At the front of a demonstration hand's forearm, this part guides an 11.5 mm square nylon spine that slides 25 mm, and carries a hub and a sleeve. Distances run forward along the spine's axis from the base disc's face. Hub and sleeve fill 0 to 51.5 mm; they have 28.3 mm bores with a 3.3 mm key slot on the palm side. The spine's shoulder must stop at 71.3 mm, and its cheeks, 15.5 mm apart, reach back to 61.3 mm. A handshake presses the spine toward the palm with 57 N at the mouth, where a lead groove leaves it two flats totalling 0.9 mm. Three 2.9 mm screws enter 9.1 mm from behind, 11 mm off the axis, at 75°, 180° and 285° from the thumb side. A 7 mm ornamental rod lies 14.3 mm above the axis, and a strut with a 4.4 mm ball end slides past 16.5 mm out, at 38°. Five a year.

One printed PA12 piece does both jobs, so the guide and the core that centres hub and sleeve share an axis without any fitting. Five a year would not repay a mould.

The core is a 28 mm tube with a 1.6 mm wall, 51.5 mm long, with a 3 mm key. Three bosses inside it, 10 mm long, have 2.3 mm pilot holes right through for the screws. A 35.4 mm flange closes the stack.

Ahead of the flange stands a block 15 mm wide and 19 mm high, which fits between the cheeks and ends at 71.3 mm as the stop. Its 12 mm square hole gives the spine 0.25 mm a side over 12.3 mm. Spread evenly, 57 N on 0.9 × 12.3 mm is 5 MPa; the mouth's edge will see more, so it flares over a further 0.5 mm. Wear there needs watching.

The flange has a 7.3 mm groove for the rod and a 5.4 mm notch for the strut's ball. Gold paint is masked off the fits.

The part in build123d (millimetres):

```python
"""Front cap. The cap, and the core on which sleeve and hub are stacked.

X runs forward along the spine's axis, with the base disc's face at -142; Y points to the thumb side, Z to the back of the hand.
"""

import math
from build123d import *

CUT = Mode.SUBTRACT
PLAY, SNUG, WALL = 0.25, 0.15, 1.6  # a side, for printed pieces that slide or sit; their wall
SPINE = 11.5
SPINE_R = 1.2
STRUT = [(-26, 5.6, 7.2), (-45, 5.3, 6.6), (-60, 5.8, 6.8), (-70.5, 9.3, 8.7), (-80, 11.6, 9.7), (-87.5, 13, 10.2)]
CAP_X, CAP_D, CAP_BLOCK = (-90.5, -81), 35.4, (-70.7, 15, 19)  # block: front, width, height
CORE_D, CORE_SCREW_R, CORE_SCREWS = 28, 11, (75, 180, 285)
ORNAMENT_D = 7
ORNAMENT_Z = 14.3
CAP_TROUGH = (8.4, 1.2)
STRUT_NOTCH = (5.4, 13.6)  # width and floor
CAP_SCOOP = (18, 1.6, 12)  # the hollow on the cap's thumb side: diameter, depth, degrees from Y
HUB_X = -142
CORE_SCREW = (2.9, 13, 5.5, 2.4)
PILOT = 0.8


def outline(plane, corners):
    """A polygon on a plane; a third number rounds that corner."""
    with BuildSketch(plane) as sketch:
        Polygon(*[c[:2] for c in corners], align=None)
        for c in corners:
            if len(c) > 2:
                fillet(sketch.vertices().sort_by_distance((*c[:2], 0))[0], c[2])
    return sketch.sketch


def square(x, w, h, r, y=0, z=0):
    """A rounded rectangle across the forearm."""
    with BuildSketch(Plane.YZ.offset(x)) as sketch:
        with Locations((y, z)):
            RectangleRounded(w, h, r)
    return sketch.sketch


def block(xs, ys, zs, mode=Mode.ADD):
    low, high = Vector(min(xs), min(ys), min(zs)), Vector(max(xs), max(ys), max(zs))
    add(Solid.make_box(*(high - low), Plane(low)), mode=mode)


def bar(a, b, d, mode=Mode.ADD, end_d=None):
    """A round bar, cone or hole from a to b."""
    way = Vector(b) - Vector(a)
    at = Plane(a, z_dir=way)
    add(Solid.make_cone(d / 2, end_d / 2, way.length, at) if end_d else Solid.make_cylinder(d / 2, way.length, at), mode=mode)


def both(width):
    return -width / 2, width / 2


def polar(r, degrees):
    return r * math.cos(math.radians(degrees)), r * math.sin(math.radians(degrees))


def core_key(gap=0, mode=Mode.ADD):
    block((HUB_X - gap, CAP_X[0] + gap), both(3 + 2 * gap), (-CORE_D / 2 - 0.6 - gap, 1 - CORE_D / 2), mode)


front, w, h = CAP_BLOCK
with BuildPart() as part:
    r = CORE_D / 2
    revolve(outline(Plane.XY, [(HUB_X, r - WALL), (HUB_X, r - 0.5), (HUB_X + 0.5, r), (CAP_X[0], r), (CAP_X[0], CAP_D / 2),
                               (CAP_X[1], CAP_D / 2, 1), (CAP_X[1], 0), (CAP_X[1] - 2.5, 0), (CAP_X[1] - 2.5, 8), (CAP_X[0] + 2, r - WALL)]), Axis.X)
    with BuildPart() as nose:
        extrude(square(CAP_X[1] - 1, w, h, 1.2), front - CAP_X[1] + 1)
        fillet(nose.edges().group_by(Axis.X)[-1], 0.6)
        with BuildSketch(Plane((CAP_X[1], 0, h / 2))):
            SlotOverall(2 * (front - CAP_X[1] - 1.2), CAP_TROUGH[0])
        extrude(amount=-CAP_TROUGH[1], mode=CUT)
    scoop = polar((CAP_D + CAP_SCOOP[0]) / 2 - CAP_SCOOP[1], CAP_SCOOP[2])
    bar((CAP_X[0], *scoop), (CAP_X[1], *scoop), CAP_SCOOP[0], CUT)
    core_key()
    for a in CORE_SCREWS:
        bar((HUB_X, *polar(CORE_SCREW_R, a)), (HUB_X + 10, *polar(CORE_SCREW_R, a)), 5.6)
        bar((HUB_X, *polar(CORE_SCREW_R, a)), (HUB_X + 11, *polar(CORE_SCREW_R, a)), round(PILOT * CORE_SCREW[0], 1), CUT)
    way = SPINE + 2 * PLAY
    extrude(square(CAP_X[0], way, way, SPINE_R), front - CAP_X[0], mode=CUT)
    loft([square(front - 0.5, way, way, SPINE_R), square(front, way + 0.8, way + 0.8, SPINE_R + 0.4)], mode=CUT)
    extrude(square(CAP_X[0], ORNAMENT_D + 2 * SNUG, 2 * ORNAMENT_D, ORNAMENT_D / 2 + 0.09, z=ORNAMENT_Z + ORNAMENT_D / 2 - SNUG),
            CAP_X[1] - CAP_X[0], mode=CUT)
    with Locations(Rot(math.degrees(math.atan2(STRUT[-1][2], STRUT[-1][1])) - 90, 0, 0)):
        block(CAP_X, both(STRUT_NOTCH[0]), (STRUT_NOTCH[1], CAP_D), CUT)

result = part.part
```
